- Closes a folding quadcopter from above and carries the upper half of four arm hinges.
- Datum: floor z 0, centre plane x 0, y rearward (mm).
- Lower shell: seam at z 33.8 ahead of y -26, z 32.2 from y -24 to -8, z 19.2 behind y 0; half-width 32.3 at the shoulders, 22.2 behind. Screw holes, open below: hinge axes and (±17.9, -69.7), the latter under sockets Ø3.9, 0.6 deep.
- Hinge axes (±26.2, -33) and (±26.2, 31.2); their washers end at z 41.2 and 18.6; hollow pins, bore 3.5, with heads Ø6 up to z 41.6 and 19; posts of the lower shell fill them up to z 35.9 and 12.5. Front arms open to 30° ahead of straight out, their front face 5.4 from the axis, and swing 120° rearward.
- Each hinge pushes up with 25 N, plus 1.56 N of thrust 78.5 out.
- Nose inserts: x ±21 to 32.1, up to z 42, backs at y -58.
- Boards hang below: top faces z 42.4, holes (±11.5, -23); z 42.8, holes (±11, 34.6).
- Button 12.2 x 6.8 at (0, 34.6); lights Ø1.2 at x ±1.7, ±5.1, y 27.5.
- Folded blades pass over it, at z 50 near the middle and z 48 at x ±19. Warm air leaves at the rear flanks, the battery (35 wide, top z 33.6, upper edges bevelled 1.4) at the tail.
- 100,000 a year.

Nearly everything here points up or down, so I mould the shell in PC-ABS and draw it along z. The walls are 1.2 mm and the flanks lean 1.5° for release. Only the air slots, two in each flank, need slides.

Each hinge gets a thrust ring of 9.6 mm outside diameter, as wide as the root allows, because its radius is the lever that resists the rotor: 25 N x 4.8 mm = 120 N mm against 1.56 x (78.5 - 4.8) = 115. Crossed 1 mm webs tie the ring to a 3.45 mm post, which enters the hollow pin and takes the screw from below. At the rear, a small roof grows out of the flank to carry the ring.

In each shoulder a pocket follows the arm's sweep, with a rib along its front edge. Bosses hang from the roof to the two boards and the nose screws. The deck has openings for the button and the four lights.

CAD program (build123d, mm):

```python
"""Top shell."""

import math
from functools import cache
from typing import NamedTuple
from build123d import *

WALL, SHELL_WALL = 1.0, 1.2
PLAY = 0.2
DRAFT, CORE_DRAFT = 0.75, 0.65  # degrees
SMALL_PILOT = 1.1
SMALL_BOSS = 3.1
SHELL_PILOT = 1.3
FLANK = 22.2
SHOULDER = 32.3
TAIL = [(FLANK, 50.4, 4), (0, 53.6, 100)]
NOSE = [(0, -80.5, 50), (19.9, -73.2, 4), (22.3, -67.9, 1.5), (SHOULDER, -62.6, 5), (SHOULDER, -21.2, 1)]
WAIST_Y = -11.5
BODY_PLAN = [*NOSE, (FLANK, WAIST_Y), *TAIL]
DECK_HALF, DECK_FRONT, DECK_BACK, DECK_BOW = 15.3, -65.8, 47.5, 3.6
BROW = (0.6, 0.15)  # the slope of the step in front of the deck, and of the nose below it
DECK_TOP, DECK_EDGE, DECK_CROWN, ROOF_SLOPE = 47.9, 47.2, 167, 0.24
BEVEL_Z, BEVEL_LEAN = 44.2, 0.75
SHELL_DRAFT = 1.5
SEAM_NOSE, LEDGE_TOP, SEAM_REAR = 33.8, 32.2, 19.2
SEAM = [(-95, SEAM_NOSE), (-26, SEAM_NOSE), (-24, LEDGE_TOP), (-5.5, LEDGE_TOP, 3), (-2.3, SEAM_REAR, 3), (70, SEAM_REAR)]
BELLY_END = 45
VENTS_Y, VENT_Z, VENT_LONG, VENT_HIGH, VENT_BEVEL = (27.1, 35), 42, 6.9, 1.3, 0.25
LUG_PLAN = [(FLANK - 2, 15.8), (32.4, 25, 2), (32.4, 40, 2), (FLANK - 2, 47.4)]
LUG_TOP = 8.8
LUG_ROOF = (24.4, 22.2)  # at the flank, at the outer edge
NOSE_SCREW = (17.9, -69.7)
INSERT_X, INSERT_Z, INSERT_R, INSERT_WIDEST, INSERT_BACK = (21, 32.1), (31.5, 42), 2.2, -62.8, -58
BUTTON_Y = 34.6
BUTTON_SIZE = (12.2, 6.8)
BUTTON_R = 2.2
LIGHTS_X, LIGHTS_Y, LIGHT_D = (-5.1, -1.7, 1.7, 5.1), 27.5, 1.2
FLOOR_TOP = 13.6
BAY_HALF = 17.7
BAY_END = BELLY_END
PACK_TOP = 33.6
PACK_BEVEL = 1.4
BOARD_T = 0.8
KEY_BOARD_Z = 42
KEY_SCREW = (11, BUTTON_Y)
GPS_Z = 41.6
GPS_Y = -23
GPS_SCREW_X = 11.5


class Arm(NamedTuple):
    name: str
    pivot: tuple  # of the left arm
    sweep: float  # of the left arm, from +x
    reach: float  # pivot to motor
    root: float  # height of the root
    slot: float  # height of the wire slot's roof
    top: tuple  # height at the inner and the outer face
    step: tuple  # where the root ends, at the inner and the outer face
    seam: float  # where the pod begins, at the outer face
    rim: float  # height of the pod's rim
    foot: float  # how far the leg or foot hangs down
    foot_x: float  # its place beyond the motor


FRONT = Arm("front", (26.2, -33, LEDGE_TOP + PLAY), -30, 76.5, 8.6, 6.2, (11.2, 9.2), (21.6, 12.6), 55.4, 8.8, LEDGE_TOP + PLAY, 5.3)
REAR = Arm("rear", (26.2, 31.2, LUG_TOP + PLAY), 30, 78.5, 9.4, 6.5, (11.5, 10.3), (16.5, 11.5), 59.9, 8.1, 4.4, 1.5)
OUTER = 5.4
POST_D, SOCKET_DEEP = 3.8, 0.6
RIVET_D = 4
RIVET_WALL = 0.25
PIN_POST = RIVET_D - 2 * RIVET_WALL - 0.05
POSTS_MEET = 3.5
THRUST_D = 9.6
SIDE = Plane.YZ  # outlines in (y, z), levels along x
END = Plane(origin=(0, 0, 0), x_dir=(1, 0, 0), z_dir=(0, -1, 0))  # outlines in (x, z), levels along -y


def slope(degrees):
    return math.tan(math.radians(degrees))


def outline(corners, inset=0.0):
    """The closed wire through corners with their radii, moved inward by inset."""
    if sum(a[0] * b[1] - b[0] * a[1] for a, b in zip(corners, corners[1:] + corners[:1])) < 0:
        corners = corners[::-1]
    spots, bends = [Vector(c[0], c[1]) for c in corners], []
    for k, (spot, corner) in enumerate(zip(spots, corners)):
        come, go = (spot - spots[k - 1]).normalized(), (spots[(k + 1) % len(spots)] - spot).normalized()
        turn = math.atan2(come.cross(go).Z, come.dot(go))
        spot += Vector(-come.Y - go.Y, come.X + go.X) * (inset / (1 + come.dot(go)))
        radius = max(corner[2] - inset * math.copysign(1, turn), 0.2) if len(corner) > 2 else 0
        run = radius * math.tan(abs(turn) / 2)
        bends.append((spot - come * run, radius and spot + (go - come).normalized() * radius * (1 / math.cos(turn / 2) - 1), spot + go * run))
    edges = []
    for (start, middle, end), following in zip(bends, bends[1:] + bends[:1]):
        if isinstance(middle, Vector):
            edges.append(Edge.make_three_point_arc(start, middle, end))
        if (following[0] - end).length > 1e-6:
            edges.append(Edge.make_line(end, following[0]))
    return Wire(edges)


def through(sections, on=Plane.XY):
    """The ruled solid through sections (corners, level, inset)."""
    return Solid.make_loft([outline(corners, inset).moved(on.location * Pos(0, 0, level)) for corners, level, inset in sections], ruled=True)


def stack(corners, levels, on=Plane.XY):
    """One outline, lofted through levels (level, inset)."""
    return through([(corners, level, inset) for level, inset in levels], on)


def prism(corners, start, end, draft=0.0, inset=0.0, on=Plane.XY):
    """An outline extruded from start to end, narrowing by draft."""
    if draft:
        return stack(corners, [(start, inset), (end, inset + abs(end - start) * slope(draft))], on)
    return Solid.extrude(Face(outline(corners, inset).moved(on.location * Pos(0, 0, start))), on.z_dir * (end - start))


def oblong(u0, u1, v0, v1, radius=0):
    return [(u, v, radius) if radius else (u, v) for u, v in ((u0, v0), (u1, v0), (u1, v1), (u0, v1))]


def centred(size, at=(0, 0), radius=0):
    return oblong(at[0] - size[0] / 2, at[0] + size[0] / 2, at[1] - size[1] / 2, at[1] + size[1] / 2, radius)


def block(x0, x1, y0, y1, z0, z1, draft=0.0, radius=0):
    return prism(oblong(x0, x1, y0, y1, radius), z0, z1, draft)


def peg(u, v, d, start, end, draft=0.0, on=Plane.XY):
    """A round pin, d across at start and narrowing by draft toward end."""
    long = abs(end - start)
    base = Plane(on.from_local_coords((u, v, start)), on.x_dir, on.z_dir * math.copysign(1, end - start))
    return Solid.make_cone(d / 2, d / 2 - long * slope(draft), long, base) if draft else Solid.make_cylinder(d / 2, long, base)


def pilot(u, v, d, mouth, end, on=Plane.XY):
    """The cored hole for a thread-forming screw."""
    return peg(u, v, d + 0.03, mouth, end, CORE_DRAFT, on)


def turned(profile):
    """A profile (r, z) revolved about z."""
    return Solid.revolve(Face(outline(profile).moved(END.location)), 360, Axis.Z)


def whole(half):
    """An outline from its half at x >= 0."""
    return [*half, *((-c[0], *c[1:]) for c in reversed(half) if c[0])]


def pair(*shapes):
    return [*shapes, *(shape.mirror(Plane.YZ) for shape in shapes)]


def beside(line, far):
    """All of the body's width on one side of a line (y, z), as far as the height far."""
    return prism([*line, (line[-1][0], far), (line[0][0], far)], -60, 60, on=SIDE)


def cut(*shapes):
    add(list(shapes), mode=Mode.SUBTRACT)


def common(first, *others):
    for other in others:
        first = first.intersect(other).solids()[0]
    return first


def less(first, *others):
    return max(first.cut(*others).solids(), key=lambda solid: solid.volume)


def joined(first, *others):
    return first.fuse(*others).solids()[0]


def stop_y(arm, x):
    """Where the open left arm's outer face lies at x."""
    return arm.pivot[1] + (x - arm.pivot[0]) * slope(arm.sweep) + math.copysign(OUTER + 0.01, arm.sweep) / math.cos(math.radians(arm.sweep))


def flank_x(z):
    return FLANK - (z - SEAM_REAR) * slope(SHELL_DRAFT)


def thrust_face(arm):
    return arm.pivot[2] + arm.root + PLAY


def deck_contour(drop):
    """The roof's outline that far below the deck's edge."""
    side, front = drop / ROOF_SLOPE, min(drop, 1) / BROW[0] + max(drop - 1, 0) / BROW[1]
    half, bow = DECK_HALF + side, DECK_BOW * (DECK_HALF + side) / DECK_HALF
    nose = DECK_FRONT - DECK_BOW - front
    return whole([(0, nose, 2.2 * half), (half, nose + bow, 3.6 + min(side, front)), (half, DECK_BACK + side, 4 + side), (0, DECK_BACK + side + bow / 2, 3 * half)])


@cache
def upper_skin(wall=0.0):
    """The top shell's outside; with wall, what lies that far inside it."""
    low, bevel, top = SEAM_REAR - 6 * wall, BEVEL_Z - 0.35 * wall, DECK_TOP + 0.1
    inset = lambda z: wall + FLANK - flank_x(z)
    sides = stack(whole(BODY_PLAN), [(low, inset(low)), (bevel, inset(bevel)), (top, inset(bevel) + (top - bevel) * BEVEL_LEAN)])
    roof = through([(deck_contour(6), 0, 0), *((deck_contour(drop), DECK_EDGE - drop - wall, 0.25 * wall) for drop in (6, 1, -0.8))])
    crown = Solid.make_cylinder(DECK_CROWN - wall, 200, Plane((0, -100, DECK_TOP - DECK_CROWN), (0, 0, -1), (0, 1, 0)))
    return common(sides, roof, crown)


def upper_lug(wall=0.0):
    """The roof over the left rear arm's root."""
    (high, low), x0, x1 = LUG_ROOF, LUG_PLAN[0][0], LUG_PLAN[1][0]
    fall = (high - low) / (x1 - FLANK)
    roof = [(x0 - 3, 0), (x1 + 2, 0), (x1 + 2, low - 2 * fall - wall), (x0 - 3, high + (FLANK - x0 + 3) * fall - wall)]
    plan = [(x0 - 2 * wall, LUG_PLAN[0][1] - 1.6 * wall), *LUG_PLAN[1:3], (x0 - 2 * wall, LUG_PLAN[3][1] + 1.24 * wall)]
    lug = common(prism(plan, SEAM_REAR - 2 * wall, high + 3, SHELL_DRAFT, wall), prism(roof, -60, 0, on=END))
    if wall:
        return lug
    return lug.chamfer(0.7, None, [e for e in lug.faces().sort_by(Axis.Z)[-1].edges() if e.center().X > FLANK])


def arm_pocket(grow=0.0):
    """What the left front arm sweeps out of the top shell's shoulder. Its front leans, so that the arm bears close under the roof."""
    x0, x1 = FLANK - 2.2, SHOULDER + 400 * grow + 3
    plan = lambda lean: [(x0, stop_y(FRONT, x0) - lean), (x1, stop_y(FRONT, x1) - lean), (x1, WAIST_Y - 0.2), (x0, WAIST_Y - 0.2)]
    return through([(plan(0.35), LEDGE_TOP - 1, -0.04 - grow), (plan(0), thrust_face(FRONT) + grow, 0.09 - grow)])


def front_stop(start, end, draft, x0=FLANK + 1):
    """The rib that the open left front arm bears on."""
    x1 = SHOULDER
    return prism([(x0, stop_y(FRONT, x0) + 0.2), (x1, stop_y(FRONT, x1) + 0.2), (x1, stop_y(FRONT, x1) - 1.9), (x0, stop_y(FRONT, x0) - 1.9)], start, end, draft)


def insert_skin(inset=0.0, low=INSERT_Z[0], high=INSERT_Z[1]):
    """The left nose insert, whose outer corners fall away toward its back."""
    (x0, x1), r, lean = INSERT_X, INSERT_R, slope(DRAFT) * (INSERT_BACK - INSERT_WIDEST)
    x1 += 0.4 if inset < 0 else 0  # its seat opens outward, so that the shells end in no feather edge
    section = lambda x, outer: [(x0, low, r), (x, low, outer), (x, high, outer), (x0, high, r)]
    return through([(section(x1 - 2 * lean, 2 * r), -INSERT_BACK + inset, inset), (section(x1, r), -INSERT_WIDEST, inset + lean), (section(x1, r), 74, inset + 3 * lean)], END)


def insert_jamb(start, end, draft):
    """The rib along the left nose insert's inner side."""
    return block(INSERT_X[0] - 1.2, INSERT_X[0] + 0.5, -71.5, -66.4, start, end, draft)


def bay_mouth(grow=0.0):
    return prism(whole([(BAY_HALF + 0.3, FLOOR_TOP), (BAY_HALF + 0.1, PACK_TOP - PACK_BEVEL), (BAY_HALF - PACK_BEVEL - 0.2, PACK_TOP + 0.3)]), -BAY_END, -80, inset=-grow, on=END)


def vents():
    face = flank_x(VENT_Z)
    levels = [(FLANK - 2.2, 0), (face - VENT_BEVEL, 0), (face + 0.1, -VENT_BEVEL - 0.1), (FLANK + 40, -VENT_BEVEL - 0.1)]
    return [stack(centred((VENT_LONG, VENT_HIGH), (y, VENT_Z), 0.5), levels, SIDE) for y in VENTS_Y]


def hanging_boss(x, y, d, low, hole, deep):
    """A screw boss from the top shell's roof down to low."""
    return less(common(peg(x, y, d, low, DECK_TOP, -CORE_DRAFT), upper_skin(WALL / 2)), pilot(x, y, hole, low, low + deep))


with BuildPart() as part:
    add([upper_skin(), *pair(upper_lug())])
    cut(upper_skin(SHELL_WALL), *pair(upper_lug(SHELL_WALL)))
    cut(beside(SEAM, 0), bay_mouth())
    add(pair(common(insert_jamb(SEAM_NOSE + 0.05, DECK_TOP, -CORE_DRAFT), upper_skin(WALL / 2))))
    add(pair(common(front_stop(SEAM_NOSE + 0.05, DECK_TOP, -CORE_DRAFT), upper_skin(WALL / 2))))
    cut(*pair(arm_pocket(), insert_skin(-0.05, low=SEAM_NOSE - 8), *vents()))
    # the flank runs on under the shoulder, beside the folded arm
    x = flank_x(LEDGE_TOP) - 0.1
    add(pair(common(block(x - SHELL_WALL, x, NOSE[-1][1] - 1, WAIST_Y + 0.5, LEDGE_TOP, DECK_TOP, -CORE_DRAFT), upper_skin(0.15))))
    # hinge posts, each inside the thrust ring that its arm is sprung against
    for arm, room in ((FRONT, upper_skin(WALL / 2)), (REAR, upper_lug(WALL / 2))):
        x, y, z = arm.pivot
        face, tip = thrust_face(arm), z + POSTS_MEET
        to_stop = [(x + 2.6, y - 3.6), (x, y - 4.2), *((u, stop_y(arm, u) - 0.6) for u in (x, SHOULDER)), (SHOULDER, y + 6)]
        tie = prism([(x + 3.4, y + 3), *(to_stop if arm is FRONT else [(x + 3.4, y - 3), (SHOULDER, y - 3), (SHOULDER, y + 3)])], face + 0.1, face + 5, -DRAFT)
        ring = less(joined(peg(x, y, THRUST_D, face, face + 6, -DRAFT), tie), peg(x, y, THRUST_D - 2.2, face, face + 6, DRAFT))
        webs = [prism(centred(size, (x, y)), face + 0.7, face + 5, -DRAFT) for size in ((THRUST_D - 1, 1), (1, THRUST_D - 1))]
        post = joined(peg(x, y, PIN_POST, face, tip, 0.5), common(peg(x, y, PIN_POST, face, face + 5, -0.5), room))
        lead_in = Pos(x, y, tip) * turned([(PIN_POST / 2 - 0.35, 0), (PIN_POST, 0), (PIN_POST, PIN_POST / 2 + 0.35)])
        add(pair(common(joined(ring, *webs), room), less(post, lead_in, pilot(x, y, SMALL_PILOT, tip, tip + 5.1))))
    # bosses for the nose screws, the receiver and the button board
    x, y = NOSE_SCREW
    tie = common(prism([(x - 0.9, y - 1.1), (x + 0.6, y - 4), (x + 4, y - 2), (x + 1.2, y + 0.7)], SEAM_NOSE + 0.1, DECK_TOP, -DRAFT), upper_skin(WALL / 2))
    add(pair(hanging_boss(x, y, POST_D - 0.2, SEAM_NOSE - SOCKET_DEEP, SHELL_PILOT, 4.6), less(tie, peg(x, y, 2, SEAM_NOSE, DECK_TOP))))
    add(pair(hanging_boss(GPS_SCREW_X, GPS_Y, SMALL_BOSS, GPS_Z + BOARD_T, SMALL_PILOT, 3.9)))
    add(pair(hanging_boss(*KEY_SCREW, SMALL_BOSS, KEY_BOARD_Z + BOARD_T, SMALL_PILOT, 3.7)))
    cut(prism(centred(BUTTON_SIZE, (0, BUTTON_Y), BUTTON_R), DECK_TOP - 2, DECK_TOP + 1, inset=-0.15))
    cut(*(peg(x, LIGHTS_Y, LIGHT_D + 0.1, DECK_TOP - 2, DECK_TOP + 1) for x in LIGHTS_X))

result = part.part
```
